Three hand syringes lie side by side in a rack, 42 mm between axes, and a pair of these plates clamps their finger flanges between them. A barrel is 14.4 mm across, its flange 25 x 17 mm and 1.5 mm thick, and the plunger's head 14 mm. Four bars, 3 mm thick, run along the rack 21 mm either side of the middle syringe, two above and two below. Each has a slot 5.5 mm deep for the pair, with its floor 14.5 mm from the plane of the axes. The lower bars stand on the table, 25 mm below that plane. One thumb pushes with 25 N, at worst 50 N. The rack goes together dry; 40,000 plates a year.

One outline serves in front of the flanges and behind them, because a 15 mm hole passes both the barrel and the plunger's head. Each flange wing still overlaps the wood by 5 mm.

The plate is routed from 3 mm plywood, 126 x 40 mm with fully rounded ends. At 40 mm high it stays 5 mm off the table. Four edge slots, 5.5 mm deep, take the bars. They are 2.8 mm wide, so that they grip even a sheet sanded to 2.9 mm without glue, and their floors have small reliefs.

The hardest case is a 50 N shove on an end syringe, 21 mm outside the bars. It bends the section between the slots, about 28.5 x 3 mm, with 1050 N mm. That gives about 25 MPa, and half as much in normal use. Thin three-ply bears 40 MPa or more along its face grain but only about 10 across it, where even a normal push could crack the plate. So the plate is cut with its face grain along the 126 mm, and the drawing says so: even the 50 N shove then leaves a factor of 1.6.

CAD program (build123d, mm):

```python
"""Flange plate."""

from math import cos, radians, sin
from build123d import *

PLY = 3  # sanded to 0.1
GLUE_SLOT, TIGHT_SLOT = 3.2, 2.8  # for a glued joint, and for a dry one, which still grips the thinnest sheet by 0.1
RELIEF = 0.8
RACK_PITCH = 42
RACK_L = 126  # the plywood's face grain runs this way: across it, a normal push could crack the plate
RACK_W = 40
RACK_BIG_HOLE = 15
BAR_W = 16
BAR_PROUD = 5
BAR_NOTCH = 5.5


def along(point, length, angle):
    return (point[0] + length * cos(radians(angle)), point[1] + length * sin(radians(angle)))


def holes(diameter, *places):
    with Locations(*places):
        Circle(diameter / 2, mode=Mode.SUBTRACT)


def relieve(corner, angle):
    """Clears a square inside corner whose open side lies toward angle."""
    holes(2 * RELIEF, along(corner, RELIEF - 0.01, angle))


def notch(floor, angle, depth, width=GLUE_SLOT):
    """A halving slot, from the middle of its floor out toward angle."""
    with Locations(Location(floor, angle)):
        Rectangle(depth, width, align=(Align.MIN, Align.CENTER), mode=Mode.SUBTRACT)
    for side in (1, -1):
        relieve(along(floor, side * width / 2, angle + 90), angle - side * 45)


RACK_Z = RACK_W / 2 + BAR_PROUD
BAR_FLOOR = RACK_Z - BAR_W + BAR_NOTCH  # from the syringes' axes to the floors of the halving joints
hole = RACK_BIG_HOLE

with BuildPart() as plate:
    with BuildSketch():
        SlotOverall(RACK_L, RACK_W)
        for x in (RACK_PITCH / 2, -RACK_PITCH / 2):
            for side in (1, -1):
                notch((x, side * BAR_FLOOR), side * 90, BAR_W, TIGHT_SLOT)
        with GridLocations(RACK_PITCH, 0, 3, 1):
            Circle(hole / 2, mode=Mode.SUBTRACT)
    extrude(amount=PLY)

result = plate.part
```
